This part is the load-bearing side of a small shear's cutting head. It ties the blades' pivot and a guide post to the base block. Heights are from the block's shoulder, on the centre line.
- Block: a flat face with two M4 threads 17 mm apart, at 4.5 mm.
- Pivot spacer: 6.96 mm spigot, 1.3 mm long, at 49 mm, clamped by a screw from behind.
- Guide post: 4.96 mm spigot, 1.3 mm long, at 30.5 mm, with a nut behind.
- Two standoffs with M3 threads, 31 mm apart, at 50 mm.
- Side force on the post: up to 190 N, 8.5 mm from this part's inner face.
- A flat bracket may lie 9 mm behind that face. The tool may be 45 mm wide.
- Dry indoor use, with light oiling at service. 1,200 a year.

All the interfaces lie on one plane, so a flat plate does the job: laser cut, reamed at the two spigot holes, countersunk and blackened. I choose S355 because it carries the pivot and the post and yields later than 304 stainless. It must be kept oiled.

It is 38 mm wide and 1.5 mm thick. Both spigots are 1.3 mm long, so they stay just below the outer face and their fasteners clamp the plate itself. The laser holds a hole only to about 0.1 mm, so the 7 mm and 5 mm holes are cut 0.2 mm small and reamed to H7. They leave the spigots 0.04 mm of play, which places pivot and post accurately to each other.

The four other holes are countersunk. An ordinary M4 countersunk head would sink through 1.5 mm, so the lower sinks are 6.6 mm wide, for small-head screws. The foot starts 0.3 mm above the block's shoulder, so the countersunk screws set its height and not the shoulder. The upper corners have a 4.5 mm radius.

The model, in CadQuery:

```python
"""Rear plate."""

import cadquery as cq

PLATE_W, PLATE_T = 38, 1.5
PLATE_FOOT, PLATE_TOP = 0.3, 55
PLATE_TOP_R, PLATE_FOOT_R, PLATE_EDGE = 4.5, 1, 0.3
LOWER_PITCH, LOWER_AT = 17, 4.5
UPPER_PITCH, UPPER_AT = 31, 50
PIVOT_AT = 49
LOWER_HOLE = 4.5
LOWER_SINK = 6.6
UPPER_HOLE = 3.4
UPPER_SINK = 5.2
SPIGOT_HOLE = 7
POST_AT = 30.5
POST_HOLE = 5


def pair(pitch, at):
    return [(-pitch / 2, at), (pitch / 2, at)]


PLATE_HOLES = [(pair(LOWER_PITCH, LOWER_AT), LOWER_HOLE, LOWER_SINK), (pair(UPPER_PITCH, UPPER_AT), UPPER_HOLE, UPPER_SINK)]
REAR_HOLES = [(PIVOT_AT, SPIGOT_HOLE), (POST_AT, POST_HOLE)]

plate = (
    cq.Workplane("XY", origin=(0, PLATE_FOOT, 0))
    .box(PLATE_W, PLATE_TOP - PLATE_FOOT, PLATE_T, centered=(True, False, False))
    .edges("|Z and >Y")
    .fillet(PLATE_TOP_R)
    .edges("|Z and <Y")
    .fillet(PLATE_FOOT_R)
    .faces(">Z")
    .edges()
    .chamfer(PLATE_EDGE)
)
for places, hole, sink in PLATE_HOLES:
    plate = plate.faces(">Z").workplane(origin=(0, 0, 0)).pushPoints(places).cskHole(hole, sink, 90)
for at, hole in REAR_HOLES:
    plate = plate.faces(">Z").workplane(origin=(0, 0, 0)).pushPoints([(0, at)]).hole(hole)

result = plate
```
